A welded robot hull needs a top sheet that carries a removable 640 × 342 mm deck with 50 kg on it, seals against rain, and lets two 560 × 96 mm trays and a 445 × 150 mm battery through; 200 a year. With x and y from the hull's middle and z from the ground, the deck rests on this sheet at z 385 and holds, in a groove, a foam strip 7 mm wide centred on x ±290.5 and y ±149.5, with M5 screws at x 0 and ±238, y ±159 and at x ±300, y ±111; the 2 mm side walls have outer faces at y ±200, and 1.5 mm end panels run from x ±385 at the walls (upper edge z 367.7) to x ±410 within y ±108 (upper edge z 359.7). Tabs 16 mm wide, centred at x ±200 on the walls and y ±60 on the end panels, end flush with the sheet's top face. The tail end carries four M16 panel parts with flats 14 mm apart, at x 358, y 133, 92 and 62, and at x 380, y 0.

The end panels are lower than the deck seat, so the sheet is flat to x ±339 and then falls 18 degrees at both ends. One laser-cut blank with two shallow bends gives that, with no seam near the gasket.

The opening is 570 × 288 mm. The 560 mm trays pass with 5 mm at each end, and the edge stops 2 mm inside the foam strip. What is left is a narrow frame bridging up to 238 mm between screws, so I take 2.5 mm S235, about twice as stiff as 2 mm.

Ten 6.4 mm holes take M5 weld nuts with closed ends, all outside the gasket line. The four panel holes are 16.2 mm with flats 14.2 mm apart, so buttons and antenna can't turn when their nuts are tightened.

Notches 16.4 mm wide along the sides and ends drop over 16 mm tabs on walls and end panels. They square the hull before it is welded.

CAD program (CadQuery, mm):

```python
"""Top frame."""

from math import cos, radians, tan
import cadquery as cq

HALF_W = 200
TOP_Z = 385
TOP_T, SHEET, SKIN = 2.5, 2, 1.5  # this sheet; side walls; end panels
FLAT_X = 339
CORNER_X = 385
NOSE_Y = 108
TOP_SLOPE = 18
FACET = 15
NOSE_X = CORNER_X + (HALF_W - NOSE_Y) * tan(radians(FACET))
OPENING_X, OPENING_Y = 285, 144
TAB_W = 16
TAB_PLAY = 0.2
WALL_TABS = (-200, 200)
END_TABS = (-60, 60)
DECK_SCREWS = [(x, j * 159) for x in (-238, 0, 238) for j in (-1, 1)] + [(i * 300, j * 111) for i in (-1, 1) for j in (-1, 1)]
PANEL_HOLE, LAMP_HOLE, SWITCH_HOLE = 16, 8, 30  # standard panel threads
PANEL_FLATS, PANEL_PLAY = {PANEL_HOLE: 14, LAMP_HOLE: 7, SWITCH_HOLE: 27}, 0.2  # two flats keep each from turning
BUTTON_X = 358
STOP_Y = 133
START_Y = 92
KEY_Y = 62
ANTENNA_X = 380  # low on the tail's slope
SLOPE_PORTS = {"stop": (BUTTON_X, STOP_Y), "start": (BUTTON_X, START_Y), "key": (BUTTON_X, KEY_Y), "antenna": (ANTENNA_X, 0)}
NUT_HOLE = {3: 4.2, 4: 5.4, 5: 6.4}
EDGE_BREAK = 0.3  # on the cut edges of outline and opening


def unfolded(x):
    """Where a point of the slope at x lies when the slope is turned up level with the top."""
    return FLAT_X + (x - FLAT_X) / cos(radians(TOP_SLOPE))


def panel_holes(d, places, depth):
    """Holes with two flats for panel parts of thread d."""
    spots = cq.Workplane("XY", origin=(0, 0, TOP_Z)).pushPoints(places)
    flats = spots.rect(2 * d, PANEL_FLATS[d] + PANEL_PLAY).extrude(depth, both=True)
    return spots.circle((d + PANEL_PLAY) / 2).extrude(depth, both=True).intersect(flats)


notch, back = TAB_W + 2 * TAB_PLAY, SKIN + TAB_PLAY / 2
setback = 2 * TOP_T * tan(radians(TOP_SLOPE / 2))  # from the sharp corner to the start of the bend
bend_x = FLAT_X - setback

# Flat top with its opening, wall notches and deck screws
opening = (
    cq.Workplane("XY", origin=(0, 0, TOP_Z))
    .rect(2 * OPENING_X, 2 * OPENING_Y)
    .extrude(TOP_T, both=True)
    .edges("|Z")
    .fillet(10)
)
web = (
    cq.Workplane("XY", origin=(0, 0, TOP_Z))
    .rect(2 * bend_x, 2 * HALF_W)
    .extrude(-TOP_T)
    .pushPoints([(x, j * HALF_W) for x in WALL_TABS for j in (-1, 1)])
    .rect(notch, 2 * (SHEET + TAB_PLAY / 2))
    .cutBlind(-TOP_T)
    .cut(opening)
    .faces("|Z")
    .edges("not (<X or >X)")
    .chamfer(EDGE_BREAK)
    .pushPoints(DECK_SCREWS)
    .hole(NUT_HOLE[5])
)

# Bend of inside radius TOP_T
bend = (
    cq.Workplane("YZ", origin=(bend_x, 0, TOP_Z - 2 * TOP_T))
    .moveTo(0, 1.5 * TOP_T)
    .rect(2 * HALF_W, TOP_T)
    .revolve(TOP_SLOPE, (0, 0, 0), (1, 0, 0))
)

# Sloped end, drawn level and then folded down
slope = [(FLAT_X + setback, HALF_W), (unfolded(CORNER_X), HALF_W), (unfolded(NOSE_X), NOSE_Y)]
flange = (
    cq.Workplane("XY", origin=(0, 0, TOP_Z))
    .polyline(slope + [(x, -y) for x, y in slope[::-1]])
    .close()
    .extrude(-TOP_T)
    .pushPoints([(unfolded(NOSE_X), y) for y in END_TABS])
    .rect(2 * (unfolded(NOSE_X) - unfolded(NOSE_X - back)), notch)
    .cutBlind(-TOP_T)
    .faces("|Z")
    .edges("not <X")
    .chamfer(EDGE_BREAK)
)
ports = panel_holes(PANEL_HOLE, [(unfolded(x), y) for x, y in SLOPE_PORTS.values()], 2 * TOP_T)
fold = (FLAT_X, 0, TOP_Z), (FLAT_X, 1, TOP_Z), TOP_SLOPE
tail = flange.cut(ports).rotate(*fold)
nose = flange.rotate(*fold).mirror("YZ")

result = web.union(bend).union(tail).union(bend.mirror("YZ")).union(nose)
```
